Two of these stand on a carriage, one at each side, and each holds a horizontal rod actuator and the rail blocks of its arm. Measure from the rod's axis, and along it from the actuator's front.

The actuator's guide block has a face 13 to the side, with M5 threads 30.5 above and below the axis at 12 and 86 along, and a tongue 47.9 high that reaches out to 27. Two rail blocks, at 29 and 109 along, have their faces at 37; each has four M4 threads on 26 x 26. A base plate lies 41 below the axis and a top plate 41 above. Both have M6 holes 21 to the side, at 37 and 105 along; the base also has 4 mm dowels there, at 25 and 71.

At full reach the front block takes 423 N down and the rear one 321 N up; the actuator pushes with up to 510 N. We need 120 a year.

The space between the two mounting faces sets the thickness, 24, and the plates set the height, 82. I mill it from 6061 plate, 137 long so that both rail blocks are backed.

A groove 48 wide and 14.5 deep takes the actuator's tongue, which fixes the rod's height. Behind it a 9.5 mm web carries the rail blocks. Their M4 screws go in from the groove, heads sunk just below its floor, so the blocks must be fitted before the actuator covers them. The M5 screws come from the other side, with 10 mm of metal under their heads.

The cheeks above and below the groove are 17 thick, room for an M6 thread with at least 10.5 mm of screw in it. I drill both edges alike, dowel holes too. Turned over, the same piece then serves the other side, and 120 a year run as one part.

The model, in CadQuery:

```python
"""Upright, modelled from the rod's axis at the actuator's front: x to the side, y up, z along the rod."""

import cadquery as cq

RUNNER_HOLES = 26
CARRIAGE_W = 114
UPRIGHT_H, UPRIGHT_L, UPRIGHT_BACK, SLIDE_STATIONS = 82, 137, 37, (29, 109)
BLOCK_SEAT = 13
TONGUE_W, TONGUE_BACK = 48, 27
DOWEL_FREE = 0.02  # reamer for the free end of a dowel
LEAD_IN, DOWEL_LEAD_IN = 0.5, 0.3


def both(size):
    return (-size, size)


EDGE_X = 21
SCREW_Z = [x + CARRIAGE_W / 2 for x in (-20, 48)]
DOWEL_Z = [x + CARRIAGE_W / 2 for x in (-32, 14)]
MOUNT_SPOTS = [(y, z) for y in both(30.5) for z in (12, 86)]
SLIDE_SPOTS = [(y, station + z) for station in SLIDE_STATIONS
               for y in both(RUNNER_HOLES / 2) for z in both(RUNNER_HOLES / 2)]

back = TONGUE_BACK + 0.5
thick = UPRIGHT_BACK - BLOCK_SEAT

upright = cq.Workplane("XY").box(thick, UPRIGHT_H, UPRIGHT_L, centered=(False, True, False)).translate((BLOCK_SEAT, 0, 0))

# Groove for the tongue, with a lead-in on each side of its mouth
groove = (
    cq.Workplane("XY")
    .polyline([
        (BLOCK_SEAT, TONGUE_W / 2 + LEAD_IN),
        (BLOCK_SEAT + LEAD_IN, TONGUE_W / 2),
        (back, TONGUE_W / 2),
        (back, -TONGUE_W / 2),
        (BLOCK_SEAT + LEAD_IN, -TONGUE_W / 2),
        (BLOCK_SEAT, -TONGUE_W / 2 - LEAD_IN),
    ])
    .close()
    .extrude(UPRIGHT_L)
)
upright = upright.cut(groove)

# Block screws, M5, with their heads in the back
upright = (
    upright.copyWorkplane(cq.Workplane("YZ", origin=(UPRIGHT_BACK, 0, 0)))
    .pushPoints(MOUNT_SPOTS)
    .cboreHole(5.5, 10, thick - 10)
)

# Slide screws, M4, with their heads in the groove's floor
floor = cq.Plane(origin=(back, 0, 0), xDir=(0, -1, 0), normal=(-1, 0, 0))
upright = (
    upright.copyWorkplane(cq.Workplane(floor))
    .pushPoints(SLIDE_SPOTS)
    .cboreHole(4.5, 8, UPRIGHT_BACK - back - 5)
)

# Upright screws, M6, alike on both edges, so that it serves either side
upright = (
    upright.copyWorkplane(cq.Workplane("XZ", origin=(0, -UPRIGHT_H / 2, 0)))
    .pushPoints([(EDGE_X, z) for z in SCREW_Z])
    .hole(6)
)

# Reamed holes for the upright dowels, with a lead-in and a core drill
ream = (4 + DOWEL_FREE) / 2
core = (4 - 0.2) / 2
dowel_hole = (
    cq.Workplane("XY")
    .polyline([
        (0, 0),
        (ream + DOWEL_LEAD_IN, 0),
        (ream, DOWEL_LEAD_IN),
        (ream, 9),
        (core, 9),
        (core, 9.5),
        (0, 9.5),
    ])
    .close()
    .revolve(360, (0, 0, 0), (0, 1, 0))
)
for z in DOWEL_Z:
    tool = dowel_hole.translate((EDGE_X, -UPRIGHT_H / 2, z))
    upright = upright.cut(tool).cut(tool.mirror("XZ"))

result = upright
```
